- Fixes a removable landing leg to the side of a drone's body.
- Datum: centreline at floor level in the leg's plane; x outward, z up, y fore and aft.
- Body side: a flat wall through x 59.6, z 268.5, leaning outward 0.8 in 31 toward the top. It has M4 threads 9 below that point, at y ±20.
- Leg joint: butting face centred at x 95.4, z 228.2; its axis runs down and outward, 24° from vertical.
- The leg's tenon enters 22 deep: 19.7 × 20.7 at the face, 18.7 × 19.7 near its end, corners about 7.
- A sleeve with an M34 × 1.5 thread screws on, engaging from 2.5 to 11.5 behind the face. An O-ring, 32 × 1.5, lies 12.7 behind it.
- Bad landing: 265 N upward at x 191 on the floor.
- Outdoors, wet. 6,000 a year.

A landing pushes up 131 mm outside the wall: 265 × 0.131 = 35 N m. The flange rocks on its upper edge, so its lower edge pulls. That is why it reaches about 14 mm above and below its middle and has its screws low, some 23 mm from the rocking edge. Each M4 then sees about 770 N.

The shape joins a slanted round boss to a flat flange, 52 long and about 5 thick. Die casting in A380 gives that in one piece. The thread is cut and the 4.3 mm holes are drilled afterwards.

The pocket for the tenon is 20 × 21 at the face, with about 0.13 of play a side. Its flats keep the leg from turning. It runs on to 43 deep, narrowing for draft, which also saves a solid lump of metal. A second small pocket cores the thick place behind the flange. Behind the thread a relief down to 32 mm gives the tool its run-out and the O-ring its groove.

CAD program (CadQuery, mm):

```python
"""Leg socket."""

from math import cos, radians, sin
import cadquery as cq

FORE = (0, -1, 0)
AFT = (0, 1, 0)
SIDES = (-1, 1)


def oblong(x0, x1, y0, y1):
    return cq.Sketch().push([((x0 + x1) / 2, (y0 + y1) / 2)]).rect(x1 - x0, y1 - y0)


def rounded(w, h, r, inset, y=0):
    """A rectangle with corners of radius r, drawn in by inset."""
    section = oblong(inset - w / 2, w / 2 - inset, y + inset - h / 2, y - inset + h / 2)
    return section.reset().vertices().fillet(r - inset)


def lofted(plane, levels):
    """A drafted or chamfered body: one section at each height over a plane."""
    sections = [section.moved(cq.Location(cq.Vector(0, 0, z))) for z, section in levels]
    return cq.Workplane(plane).placeSketch(*sections).loft(ruled=True)


SEAT_R = 16
LOCK_D, LOCK_FROM, LOCK_TO, LOCK_RELIEF, LOCK_SHOULDER = 34, -11.5, -2.5, 2.4, -15.6  # the sleeves' thread, M34 x 1.5
CHINE = 253
RIM = 284
BODY_X = 60
WALL_DRAFT = 0.8
WALL_Z = (CHINE + RIM) / 2
LEG_LEAN = radians(24)
SKID_X = 191
SKID_Z = 13.5
LEG_LENGTH = 235
DOWN_LEG = (sin(LEG_LEAN), 0, -cos(LEG_LEAN))
ANKLE = cq.Plane(origin=(SKID_X, 0, SKID_Z), xDir=DOWN_LEG, normal=AFT)
HIP = ANKLE.toWorldCoords((-LEG_LENGTH, 0, 0))
ALONG_LEG = cq.Plane(origin=HIP, xDir=FORE, normal=(cos(LEG_LEAN), 0, sin(LEG_LEAN)))  # y runs down the leg
ACROSS_LEG = cq.Plane(origin=HIP, xDir=FORE, normal=DOWN_LEG)
FLANK = cq.Plane(origin=(BODY_X - WALL_DRAFT / 2, 0, WALL_Z), xDir=(RIM - CHINE, 0, -WALL_DRAFT), normal=FORE)
FLANGE_T, SOCKET_SPAN = 5.1, 20
SOCKET_SCREWS = [(-9, s * SOCKET_SPAN) for s in SIDES]  # low, where a landing pulls

# The end that the sleeve screws onto, with its thread and relief cut
r, back = LOCK_D / 2, LOCK_FROM - LOCK_RELIEF
threaded_end = [
    (16.5, -20.5),
    (18, -19.5),
    (18, LOCK_SHOULDER - 0.05),
    (r, LOCK_SHOULDER),
    (r, back),
    (SEAT_R, back),
    (SEAT_R, LOCK_FROM),
    (r, LOCK_FROM),
    (r, LOCK_TO - 1),
    (SEAT_R, LOCK_TO),
    (SEAT_R, -0.5),
    (SEAT_R - 0.5, 0),
]

socket = (
    cq.Workplane(ALONG_LEG)
    .polyline([(0, -48), (11, -47.5), (15, -43), (15.5, -22), *threaded_end, (0, 0)])
    .close()
    .revolve(360, (0, 0), (0, 1))
)

flange = lofted(
    FLANK,
    [
        (z, oblong(0, t, -h, h))
        for z, t, h in ((-26, FLANGE_T - 0.2, 13.6), (0, FLANGE_T + 0.3, 14.2), (26, FLANGE_T - 0.2, 13.6))
    ],
)
web = lofted(FLANK, [(z, oblong(2, 9 - h / 2, -12 + h, 5 - h)) for z, h in ((-8, 1), (0, 0), (8, 1))])

# Cores the thick place behind the flange
socket_pocket = lofted(ALONG_LEG, [(z, rounded(9, 8, 3, inset, y=-44)) for z, inset in ((-24, -0.3), (-12, 0.3))])

# keys the leg against turning
tenon = lofted(ACROSS_LEG, [(z, rounded(20, 21, 7, inset)) for z, inset in ((-43, 1.1), (-0.6, 0), (0.1, -0.5))])

socket_bores = (
    cq.Workplane(cq.Plane(origin=FLANK.origin, xDir=FLANK.yDir, normal=FLANK.xDir))
    .workplane(offset=-1)
    .pushPoints(SOCKET_SCREWS)
    .circle(4.3 / 2)
    .extrude(FLANGE_T + 2)
)

result = socket.union(flange).union(web).cut(socket_pocket).cut(tenon).cut(socket_bores)
```
